- Passes a coil spring's force to the back of a fibre ferrule without touching the fibres. Datum: plug's nose tip x = 0, x rearward, y across from the axis; mm.
- Ferrule: rear face at x 7, 7 wide × 3 high. A rubber boot, 3.5 wide × 1.5 high, stands out 1 from its middle.
- Ribbon: 3.0 × 0.3 on the axis. The ferrule is already glued and polished on it when this part is fitted.
- Spring: Ø4.3, wire 0.55, front end at x 10; must stay centred.
- Travel: 1.4 rearward, then a dead stop on two arm tips at x 11.8, y 2.9 to 3.65 on each side.
- Cavity: 7.3 × 3.3, with a round bore for the spring on the axis, Ø4.5 from x 9.9 rearward.
- Force: 8.8 N at rest, 10.9 N at the stop.
- 160,000 a year, dry indoor air.

Because the ribbon already carries its ferrule, a closed ring could not be threaded on. The piece is therefore a saddle: a 3.2 mm slot, open at the top, drops over the ribbon and leaves a floor 0.95 mm thick.

It is 6.9 × 2.9 mm, so it moves freely in the cavity. A 3.6 mm notch in front fits round the rubber boot, which centres it. At the rear the spring sits 0.4 mm deep between two ears. They centre it sideways; the cavity's round bore centres it up and down. The middle is cut back further, so the coil presses only left and right of the fibres.

The ears end at x 10.4 and meet the arm tips after 1.4 mm, before the spring can be overpressed.

I mould it in 30% glass-filled PBT, which stays stiff under the constant load. The slot opens along the mould's pull, so no slides are needed.

The part in FreeCAD (millimetres):

```python
"""Spacer."""

import FreeCAD as App
import Part
from FreeCAD import Vector

PLAY = 0.1  # where pieces slip together
CATCH_X = 8
FERRULE_X = CATCH_X - 9
MT_L = 8
MT_FLANGE = (2, 7, 3)
MT_BOOT = (3.5, 1.5)
MT_BOOT_OUT = 1
MT_END = FERRULE_X + MT_L
SPRING_X = 10
SPACER_END = 10.4
SLOT = (3.2, 1)
MAIN_D = 4.3
MAIN_WIRE = 0.55


w, h = (side - PLAY for side in MT_FLANGE[1:])


def block(x_min, x_max, width, z_min=-h / 2):
    """A box of height h, centred on y = 0."""
    return Part.makeBox(x_max - x_min, width, h, Vector(x_min, -width / 2, z_min))


spacer = block(MT_END, SPACER_END, w)
upright = [e for e in spacer.Edges if e.BoundBox.ZLength > h / 2]
spacer = spacer.makeFillet(0.2, upright)

# the ferrule's boot centres it
spacer = spacer.cut(block(MT_END, MT_END + MT_BOOT_OUT + PLAY, MT_BOOT[0] + PLAY))

# the spring sits between two ears, and presses only left and right of the fibres
spacer = spacer.cut(block(SPRING_X, SPACER_END, MAIN_D + PLAY))
spacer = spacer.cut(block(SPRING_X - MAIN_WIRE, SPACER_END, SLOT[0]))

spacer = spacer.cut(block(MT_END, SPACER_END, SLOT[0], -SLOT[1] / 2))

result = spacer.removeSplitter()
Part.show(result)
```
